Stiff, sometimes wet fingers turn this part to quiet a cane's sliding tubes. It screws onto a fixed spigot with a 26 x 1.5 mm right-hand thread, 25.7 mm across and 10 mm long, under a 32 mm flange. Take the flange's underside as datum. At the spigot's end, 10 mm down, sits a split ring: 22.2 mm across for 3 mm, then tapering at 20 degrees from the axis for 3 mm more. Screwing up must close the ring on a 19 mm tube that passes through, and one turn back must free it. When the tubes are drawn fully out, a spring-loaded 6 mm pin in the inner tube comes to 19 mm below the datum, and it must not be able to spring out there. It is one of 100,000 a year, on a cane with a tight cost target.

Height comes first: the pin's centre is 19 mm down, so the nut must reach well past 22 mm. It is 24 mm high and starts 1 mm below the flange, so its 19.6 mm lower bore lies over the pin's centre with the nut tight or a turn loose.

That 1 mm gap also lets the nut tighten on the ring before it can meet the flange. Inside, a 20 degree cone matches the ring and draws it up against the spigot. One turn back opens the cone by 1.1 mm.

The barrel is 30 mm across, with eight rounded ribs out to 32 mm for wet fingers. They run lengthwise, along the mould's pull, and blend into a slimmer foot.

I mould it in polypropylene with a thread only 0.6 mm high and rounded. It strips straight off its core, which saves an unscrewing tool. The lead angle is about 1 degree, so friction keeps the nut tight.

CAD program (CadQuery, mm):

```python
"""Collar nut. The origin is on its top face."""

from math import cos, radians, sin, tan
import cadquery as cq

DRAFT = 1
LOWER_D = 19
LOWER_L = 478
HOLES = 9
HOLE_PITCH = 25.4
LOWEST_HOLE = 52
HOLE_HEIGHTS = [LOWEST_HOLE + k * HOLE_PITCH for k in range(HOLES)]
SETTING = 7  # free holes below the button
BUTTON_AT = 22  # below the lower tube's top: at the pull-out stop the nut still covers the button
TIP_FLOOR = 11
DISC_T = 2
COLLAR_D = 32
COLLAR_ROUND = 1.2
NUT_D, NUT_H, NUT_BARREL_H, NUT_FOOT_D, NUT_FOOT_H, NUT_BLEND, NUT_GAP = 30, 24, 10, 24.5, 5, 12, 1
NUT_RIBS, NUT_RIB_R, NUT_RIB_L = 8, 1.4, 15
THREAD_D = 26
THREAD_PITCH = 1.5
THREAD_TURNS = 4
THREAD_START = -9
THREAD_H, RIDGE_W = 0.6, 1.1  # shallow and round, so that the nut strips off its core
SLEEVE_SEAT, SPIGOT_L, NUT_BORE = 3, 10, LOWER_D + 0.6
RING_D = 22.2
RING_LAND = 3
CONE = 20
LOWER_Z = TIP_FLOOR + DISC_T
PLUG_Z = LOWER_Z + LOWER_L
BUTTON_Z = PLUG_Z - BUTTON_AT
UPPER_Z = BUTTON_Z - HOLE_HEIGHTS[SETTING]
SLEEVE_Z = UPPER_Z - SLEEVE_SEAT
RING_Z = SLEEVE_Z - SPIGOT_L
NUT_Z = SLEEVE_Z - NUT_GAP


def lean(height, angle=DRAFT):
    return height * tan(radians(angle))


def thread(root, crest, start):
    """Right-hand turns of the collar's 26 x 1.5 thread, rising from start."""
    sunk = root + (root - crest) / 3
    turn = (
        cq.Workplane("XZ")
        .bezier([(sunk, -RIDGE_W / 2), (2 * crest - sunk, 0), (sunk, RIDGE_W / 2)])
        .close()
        .sweep(cq.Wire.makeHelix(THREAD_PITCH, THREAD_PITCH, root), isFrenet=True)
        .val()
    )
    return cq.Workplane().newObject(
        [turn.moved(cq.Location((0, 0, start + k * THREAD_PITCH))) for k in range(THREAD_TURNS)]
    )


seat = RING_Z - RING_LAND - NUT_Z  # here the cone is as wide as the ring
cone_top, cone_foot = seat + THREAD_PITCH, seat - (RING_D - NUT_BORE) / 2 / tan(radians(CONE))

path = (
    cq.Workplane("XZ")
    .moveTo(COLLAR_D / 2 - NUT_RIB_R, NUT_RIB_R)
    .polarLine(0.8 * NUT_BARREL_H, -90 - DRAFT)
    .tangentArcPoint((NUT_FOOT_D / 2 - NUT_RIB_R / 2, -NUT_RIB_L), relative=False)
)
rib = (
    cq.Workplane(
        cq.Plane(
            origin=(COLLAR_D / 2 - NUT_RIB_R, 0, NUT_RIB_R),
            xDir=(0, 1, 0),
            normal=(-sin(radians(DRAFT)), 0, -cos(radians(DRAFT))),
        )
    )
    .circle(NUT_RIB_R)
    .sweep(path)
    .cut(cq.Workplane().box(2 * COLLAR_D, COLLAR_D, COLLAR_D, centered=(True, True, False)))
)

profile = (
    cq.Sketch()
    .polygon([
        (0, 0), (0, -NUT_H), (NUT_FOOT_D / 2 - lean(NUT_FOOT_H), -NUT_H), (NUT_FOOT_D / 2, NUT_FOOT_H - NUT_H),
        (NUT_D / 2 - lean(NUT_BARREL_H), -NUT_BARREL_H), (NUT_D / 2, 0), (0, 0),
    ])
    .vertices(cq.selectors.BoxSelector((NUT_FOOT_D / 2 - 1, 1 - NUT_H, -1), (NUT_D / 2, -1, 1)))
    .fillet(NUT_BLEND)
    .reset()
    .vertices(cq.selectors.NearestToPointSelector((NUT_FOOT_D / 2, -NUT_H, 0)))
    .fillet(COLLAR_ROUND)
    .reset()
)
nut = cq.Workplane("XZ").placeSketch(profile).revolve(360, (0, 0, 0), (0, 1, 0))
for k in range(NUT_RIBS):
    nut = nut.union(rib.rotate((0, 0, 0), (0, 0, 1), k * 360 / NUT_RIBS))

bore = (
    cq.Workplane("XZ")
    .polyline([
        (0, 0), (0, -NUT_H), (NUT_BORE / 2 - lean(NUT_H + cone_foot), -NUT_H), (NUT_BORE / 2, cone_foot),
        (RING_D / 2 + lean(cone_top - seat, CONE), cone_top), (THREAD_D / 2, -SPIGOT_L),
        (THREAD_D / 2 + lean(SPIGOT_L), 0),
    ])
    .close()
    .revolve(360, (0, 0, 0), (0, 1, 0))
)
nut = nut.cut(bore).union(
    thread(THREAD_D / 2, THREAD_D / 2 - THREAD_H, THREAD_START + NUT_GAP + THREAD_PITCH / 2)
)

result = nut
```
